Carries and insulates a print bed held at 0 to 50 °C, and houses its cooling stack.

Datum: the supporting post's axis and top face; x right, y rear.
- Post: bore 26 mm, open to the rear; M3 threads at (±16, 0) and (0, -16).
- Bed plate: 125 mm square, underside at z = 17, screws at (±27, ±27), with a 2 mm foam seal under its rim.
- Stack: 40 mm square, 14 high, pressed up against the plate. Two hose fittings point down at (±6, 0); two leads leave its rear corners.
- A fuse 2.5 mm deep hangs under the plate at (-4.5, 30). All leads go down the post.
- A sensor 15 mm high, screws at (70, 0.5) and (70, 19.5), must stay below z = 20.4. Its lead joins the others.
- Load 5 N. 100 a year.

Insulation decides the material. Acetal conducts several hundred times less than aluminium, takes threads and doesn't swell much in dew. At 100 a year it is milled from plate in two set-ups.

The heights follow from the neighbours. A 3 mm floor under the 14 mm stack brings the stack to the plate at 17 mm, and the walls end at 15 to leave 2 for the seal. The stack's pocket is 40.6 mm square, with relieved corners for its square edges. Countersunk screws in the floor let the stack lie flat.

A 22 mm hole passes the hose fittings. A well reaching 40 mm to the rear makes room for fuse and leads, and a 7 mm channel brings in the sensor's lead. That channel cuts the rim and leaves a gap 7 mm wide and 9.7 mm high under the seal, and the well is open to the post behind the stack. Left so, both let damp air reach the cold plate, so before the plate goes on they are packed round the leads with soft closed-cell foam. The well is filled flush with the rim. The channel's mouth takes a plug 8 mm wide, 8 long and 13 high, slit for the lead. Plug and seal, 16 mm high when free, share 11.7 mm under the plate, which squeezes them by about a quarter; a flush plug would leave only 8 %. The sensor stands on a side ledge 5.3 mm high, so its top is at 20.3 mm. Most inside corners are 3.5 mm, for a 7 mm cutter.

The part in CadQuery (millimetres):

```python
"""Bed tray. Insulates the cold plate, houses the thermal stack and carries the tip fork."""

import cadquery as cq

SHEET_15 = 1.52
CLEAR = {2.5: 2.9, 3: 3.4, 4: 4.5, 5: 5.5, 6: 6.6}
COUNTERSINK = {3: 6.72, 4: 8.96}
FORK_PITCH = 19
TRAY_BORE = 22
TRAY_SCREWS = [(-16, 0), (16, 0), (0, -16)]
BED_W = 125
BED_CORNER = 5
BED_SCREW = 27
SEAL_T = 2
TRAY_FLOOR = 3
STACK_W = 40
WATER_H = 8
PELTIER_T = 3.8
PORT_X = 6
PAD_T = 0.7
STACK_H = WATER_H + SHEET_15 + PELTIER_T + PAD_T
TRAY_H = TRAY_FLOOR + STACK_H - SEAL_T
WELL_W, WELL_Y, CHANNEL_W = 20, 40, 7  # the well for the fuse and the leads, and the channel for the tip fork's lead
TIP_FORK_AT, TIP_LEDGE_X, TIP_LEDGE_Y, TIP_LEDGE_H = (70, 10), 77, -7, 5.3  # a fork beside the bed finds the tip of each new needle


def block(x0, x1, y0, y1, z0, z1, corner=0):
    body = cq.Workplane("XY", origin=(x0, y0, z0)).box(x1 - x0, y1 - y0, z1 - z0, centered=False)
    return body.edges("|Z").fillet(corner) if corner else body


def bed(height):
    return block(-BED_W / 2, BED_W / 2, -BED_W / 2, BED_W / 2, 0, height, BED_CORNER)


def level(z):
    return cq.Workplane("XY", origin=(0, 0, z))


half = STACK_W / 2 + 0.3


def stack_pocket():
    """Its corners are relieved for the square thermoelectric element."""
    reliefs = level(TRAY_FLOOR).rarray(STACK_W - 4, STACK_W - 4, 2, 2).circle(3.5).extrude(TRAY_H - TRAY_FLOOR)
    return block(-half, half, -half, half, TRAY_FLOOR, TRAY_H, 3.5).union(reliefs)


ledge = (
    bed(TIP_LEDGE_H)
    .union(block(0, TIP_LEDGE_X, TIP_LEDGE_Y, WELL_Y, 0, TIP_LEDGE_H))
    .edges("|Z")
    .filter(lambda e: e.Center().x > 0 and TIP_LEDGE_Y - 1 < e.Center().y < WELL_Y + 1)
    .fillet(3.5)
)

tray = (
    bed(TRAY_H)
    .union(ledge)
    .cut(level(0).circle(TRAY_BORE / 2).extrude(TRAY_H))
    .cut(block(-PORT_X, PORT_X, 0, half + 9, 0, TRAY_H, 3.5))  # for the leads
    .cut(stack_pocket())
    .cut(block(-WELL_W / 2, WELL_W / 2, 0, WELL_Y, TRAY_FLOOR, TRAY_H, 3.5))
    .cut(block(0, TIP_LEDGE_X, WELL_Y - CHANNEL_W, WELL_Y, TIP_LEDGE_H, TRAY_H))  # a foam plug shuts its mouth under the seal
    .cut(block(-half - 1.2, half + 1.2, half - 9, half + 9, TRAY_FLOOR + WATER_H, TRAY_H, 3.5))  # for the module's two leads
)

tray = (
    tray.copyWorkplane(level(TRAY_FLOOR))
    .pushPoints(TRAY_SCREWS)
    .cskHole(CLEAR[3], COUNTERSINK[3], 90, TRAY_FLOOR)
    .copyWorkplane(level(TRAY_H))
    .rarray(2 * BED_SCREW, 2 * BED_SCREW, 2, 2)
    .hole(3, TRAY_H)
    .copyWorkplane(level(TIP_LEDGE_H))
    .center(*TIP_FORK_AT)
    .rarray(1, FORK_PITCH, 1, 2)
    .hole(3, TIP_LEDGE_H)
)

result = tray
```
